Datum: x outward to the right from the robot's middle, y rearward from the drive axle, z up from the floor; in mm.
- Guides the right side of a 3 kg roller cassette that slides out rearward, and closes the hood above it so that litter flies into the bin.
- Hood: roof underside z 105, front wall y -83, side wall x 150. M4 screws come down at x 132, y -70 and 50.
- Cassette side: outer face x 119, top z 84. Two screw heads, 12 in diameter, stand 9 proud at z 78. Bearing flanges below reach z 60.5.
- Cassette rear wall: front face y 66, 4 thick, ears to x 146 from z 55 up. An M4 locating pin sits at x 139, z 72.
- A 3 thick catch drops behind that wall at x 134 to 146, down to z 50.2, and must be lifted almost 5 as the cassette is pushed home.
- Bin mouth: edge at x 101; foam seals press from behind.
- Dust and grit. 200 a year.

One piece has to be a rail, a litter wall, a seal face and a latch keeper. Bent sheet would take several parts, and 200 a year won't pay for a mould with slides, so it is printed in PA12.

The groove is 12.6 mm high for the 12 mm heads and leaves 0.5 mm beside them. Its rear end flares by 5 mm to catch them. With the cassette in, the groove's outer wall stands over the heads, so the screws can't work out. The rail's foot at z 64 clears the bearing flanges by 3.5 mm.

Above the cassette the inner wall swings from x 113 to 101 over 36 mm near its rear end and leads litter to the bin's mouth. Between its screws that upper block is hollowed from above, with 3 mm side walls.

At the rear a horn carries a 3.9 mm notch for the catch, with a ramp behind it that lifts the catch on the way in. Bores of 5 mm take threaded inserts for the two roof screws and the pin.

The part in CadQuery (millimetres):

```python
"""Right guide. Here x runs to the robot's left, so the part lies at negative x; y and z are the brief's."""

import cadquery as cq

HOOD_Y = -8
HOOD_HALF = 78
HOOD_TOP = 108
HOOD_T = 3
CHEEK_X = 150
CHEEK_T = 4
HOOD_FRONT, HOOD_REAR, HOOD_ROOF = HOOD_Y - HOOD_HALF, HOOD_Y + HOOD_HALF, HOOD_TOP - HOOD_T
MOUTH_X = 101
SILL_Z = 84
CASSETTE_X = 115
CASSETTE_HALF = HOOD_HALF - CHEEK_T
CASSETTE_EAR = (146, 55)
CASSETTE_OUT, CASSETTE_REAR = CASSETTE_X + CHEEK_T, HOOD_Y + CASSETTE_HALF
TIE = 12
TIE_Z = SILL_Z - TIE / 2
THUMB_HEAD, GUIDE_PLAY, GUIDE_LEAD, GUIDE_SCREWS, GUIDE_FOOT = (12, 9), 0.3, 5, (132, (-70, 50)), 64
LOCATOR_AT = (139, 72)
CATCH_T = 3
CATCH_PLAY = 0.6
CATCH_LIFT = 5
HORN_X = 134
HORN_Z = 44
SEAL_RELIEF = 1

GUIDE_HOLES = [(GUIDE_SCREWS[0], y) for y in GUIDE_SCREWS[1]]
HORN_TOP = CASSETTE_EAR[1] - GUIDE_PLAY
CATCH_SEAT = HORN_TOP - CATCH_LIFT + 0.5


def slab(points, plane, start, end):
    """Extrudes corners on a plane between two offsets."""
    return cq.Workplane(plane).workplane(offset=start).polyline(points).close().extrude(end - start)


def make_left_guide():
    """The heads of the cassette's thumb screws run in its groove. Above the sill it closes the hood, and leads the litter in toward the bin's mouth"""
    (head, proud), lead, rear = THUMB_HEAD, GUIDE_LEAD, CASSETTE_REAR
    inner, outer, front, low = CASSETTE_X - 2, CHEEK_X - 0.5, HOOD_FRONT + HOOD_T + 0.3, GUIDE_FOOT
    groove, floor, roof = CASSETTE_OUT + proud + 0.5, TIE_Z - head / 2 - GUIDE_PLAY, SILL_Z + GUIDE_PLAY
    notch, barb = HOOD_REAR - GUIDE_PLAY, HOOD_REAR + CATCH_T + CATCH_PLAY
    seat = HOOD_REAR - SEAL_RELIEF      # the bin's front leans toward it

    guide = slab([(inner, front), (outer, front), (outer, seat), (MOUTH_X, seat), (MOUTH_X, rear), (inner, rear - 36)], "XY", roof, HOOD_ROOF)

    u0, u1 = inner + 3, outer - 3
    v0, v1 = GUIDE_SCREWS[1][0] + 7, GUIDE_SCREWS[1][1] - 7
    pocket = slab([(u0, v0), (u1, v0), (u1, v1), (u0, v1)], "XY", roof + 3, HOOD_ROOF).edges("|Z").fillet(4)
    guide = guide.cut(pocket)

    guide = guide.union(slab([(groove, front), (groove + 4, front), (groove + 4, rear - 16), (CASSETTE_EAR[0], rear - 12), (CASSETTE_EAR[0], rear), (groove + lead, rear), (groove, rear - lead)], "XY", low, roof))
    guide = guide.union(slab([(front, low), (rear, low), (rear, floor - lead), (rear - lead, floor), (front, floor)], "YZ", CASSETTE_OUT + 3, groove + lead))
    guide = guide.cut(slab([(rear, roof), (HOOD_REAR, roof), (HOOD_REAR, roof + CHEEK_T)], "YZ", inner + 1, groove + lead))
    guide = guide.cut(slab([(front, HOOD_ROOF - HOOD_T), (front + HOOD_T, HOOD_ROOF), (front, HOOD_ROOF)], "YZ", inner, outer))

    # the horn, whose ramp lifts the catch
    horn = (
        slab([(rear - 12, low), (rear - 12, HORN_Z), (barb + 11, HORN_Z), (barb + 11, CATCH_SEAT - 1), (barb + 3, HORN_TOP), (barb, HORN_TOP), (barb, CATCH_SEAT - 0.5), (notch, CATCH_SEAT - 0.5),
              (notch, HORN_TOP), (rear, HORN_TOP), (rear, low)], "YZ", HORN_X, CASSETTE_EAR[0])
        .edges("|X").edges("<Z").edges("<Y").fillet(6)
        .edges("|X").edges(">Y").edges("<Z").fillet(2)
    )
    guide = guide.union(horn)

    screws = cq.Workplane("XY", origin=(0, 0, HOOD_ROOF)).pushPoints(GUIDE_HOLES).circle(5 / 2).extrude(-10)
    locator = cq.Workplane("XZ", origin=(LOCATOR_AT[0], rear, LOCATOR_AT[1])).circle(5 / 2).extrude(10)
    return guide.cut(screws).cut(locator)


part = make_left_guide()

result = part.mirror("YZ")
```
